This shaft takes a motor's torque into the planetary gear of a wearable knee drive. Lengths run from its front end.

- Gear: fixed ring of 90 teeth; three planets of 36 teeth, module 0.5, 20 degrees, on a 13.5 mm radius, lying from 8.5 to 16.5 mm. Six shaft turns give one output turn.
- Ball bearings, tight on their inner rings: 6 × 13 × 5 at 0 to 5, 8 × 16 × 5 at 33 to 38.
- Rotor hub with an 8 mm bore at 25 to 33, stopped toward the gear, with a 2 × 2 × 6 parallel key.
- The front end enters from behind, through a 12 mm hole at 17 to 20.
- A round magnet, 6 × 3 and magnetised across, is centred on the rear end with its face at 40.5. Steel beside it weakens its field.
- 3.2 N m peak, 1,500 rpm, in grease.
- Six a year.

The ratio fixes the teeth: 90 / (6 − 1) = 18. Their tip diameter of 10 mm passes the 12 mm hole.

Each of the three meshes carries 3.2 N m / 3 / 4.5 mm = 237 N. Over 8 mm of contact that bends a tooth with about 190 MPa, which suits case-hardened 16MnCr5. The shaft is turned, keyseated, hobbed and hardened, and its journals are ground to 6.006 and 8.006 mm for the tight inner rings.

The teeth run from 8 to 17 mm, so they cover the planets with 0.5 mm over at each end. The neck is 7.5 mm, just under the 7.75 mm root circle, so the hob runs out freely. Peak torque shears it with 39 MPa.

A 10 mm shoulder, 1.5 mm wide, stops the hub. The shaft ends flush with the rear bearing at 38 mm. The magnet's seat there is only 0.5 mm deep: it centres the magnet and leaves 2.5 mm of it clear of the steel.

The part in build123d (millimetres):

```python
"""Sun shaft. Its front end lies at z = 17, and z runs toward the rear end."""

from math import acos, cos, degrees, radians, sin, tan
from build123d import *

LEAD_IN = 0.5
EDGE = 0.3
MODULE = 0.5
SUN_TEETH = 18
BACKLASH = 0.04
SUN_D = MODULE * (SUN_TEETH + 2)
GEAR_Z0, GEAR_Z1 = 25, 34
FRONT_BORE = 6
FRONT_Z = 17
REAR_BORE = 8
REAR_Z = 50
SMALL_W = 5
NECK_D, HUB_Z0, SHAFT_Z1 = 7.5, 42, REAR_Z + SMALL_W
KEY_W, KEY_L, KEY_DEPTH, KEY_Z = 2, 6, 1.2, 45.5  # parallel key DIN 6885 A
KEY_SEAT = KEY_W - 0.015  # P9
MAGNET_D = 6
MAGNET_Z = 54.5
MAX_Z = (Align.CENTER, Align.CENTER, Align.MAX)


def polar(r, angle):
    return r * cos(radians(angle)), r * sin(radians(angle))


def chamfered(profile):
    """(radius, z) corners of a turned section, given as (diameter, z) or (diameter, z, chamfer)."""
    points = [Vector(p[0] / 2, p[1]) for p in profile]
    out = []
    for k, p in enumerate(points):
        size = profile[k][2] if len(profile[k]) > 2 else 0
        out += [p + (q - p).normalized() * size for q in (points[k - 1], points[(k + 1) % len(points)])] if size else [p]
    return [(p.X, p.Y) for p in out]


def section(profile):
    with BuildSketch(Plane.XZ) as sketch:
        with BuildLine():
            Polyline(chamfered(profile), close=True)
        make_face()
    return sketch.sketch


def hole(d, depth, lead_in=0):
    """Sinks a hole against z at the current locations."""
    Cylinder(d / 2, depth, align=MAX_Z, mode=Mode.SUBTRACT)
    if lead_in:
        Cone(d / 2, d / 2 + lead_in, lead_in, align=MAX_Z, mode=Mode.SUBTRACT)


def teeth(count, root, tip, thinner):
    """Outline of involute teeth at 20 degrees, the first one on +x."""
    pitch = MODULE * count / 2
    base = pitch * cos(radians(20))
    involute = lambda r: degrees(tan(acos(min(base / r, 1))) - acos(min(base / r, 1)))
    half = lambda r: 90 / count - degrees(thinner / 2 / pitch) + involute(pitch) - involute(r)
    start = max(root, base)
    radii = (start, (start + tip) / 2, tip)
    tooth = [Edge.make_three_point_arc(*(polar(r, side * half(r)) for r in radii)) for side in (-1, 1)]
    tooth += [Edge.make_line(polar(tip, -half(tip)), polar(tip, half(tip))), Edge.make_line(polar(root, half(root)), polar(root, 360 / count - half(root)))]
    if root < base:
        tooth += [Edge.make_line(polar(root, side * half(root)), polar(base, side * half(base))) for side in (-1, 1)]
    return Face(Wire([edge.rotate(Axis.Z, 360 / count * k) for k in range(count) for edge in tooth]))


def spur(count):
    return teeth(count, MODULE * (count / 2 - 1.25), MODULE * (count / 2 + 1), BACKLASH)


FRONT_JOURNAL, REAR_JOURNAL = FRONT_BORE + 0.006, REAR_BORE + 0.006  # k5
SUN_PROFILE = [(0, FRONT_Z), (FRONT_JOURNAL, FRONT_Z, LEAD_IN), (FRONT_JOURNAL, FRONT_Z + SMALL_W), (NECK_D, FRONT_Z + SMALL_W), (NECK_D, GEAR_Z0), (SUN_D, GEAR_Z0), (SUN_D, GEAR_Z1),
               (NECK_D, GEAR_Z1), (NECK_D, HUB_Z0 - 1.5), (SUN_D, HUB_Z0 - 1.5), (SUN_D, HUB_Z0), (REAR_JOURNAL, HUB_Z0), (REAR_JOURNAL, SHAFT_Z1, EDGE), (0, SHAFT_Z1)]
MAGNET_SEAT = MAGNET_D + 0.1

with BuildPart() as part:
    revolve(section([p for p in SUN_PROFILE if p[1] not in (GEAR_Z0, GEAR_Z1)]), Axis.Z)
    extrude(Pos(0, 0, GEAR_Z0) * spur(SUN_TEETH), GEAR_Z1 - GEAR_Z0, dir=(0, 0, 1))
    with BuildSketch(Plane.YZ.offset(REAR_BORE / 2 - KEY_DEPTH)):
        with Locations((0, KEY_Z)):
            SlotOverall(KEY_L, KEY_SEAT, rotation=90)
    extrude(amount=KEY_W, mode=Mode.SUBTRACT)
    with Locations((0, 0, SHAFT_Z1)):
        hole(MAGNET_SEAT, SHAFT_Z1 - MAGNET_Z)

result = part.part
```
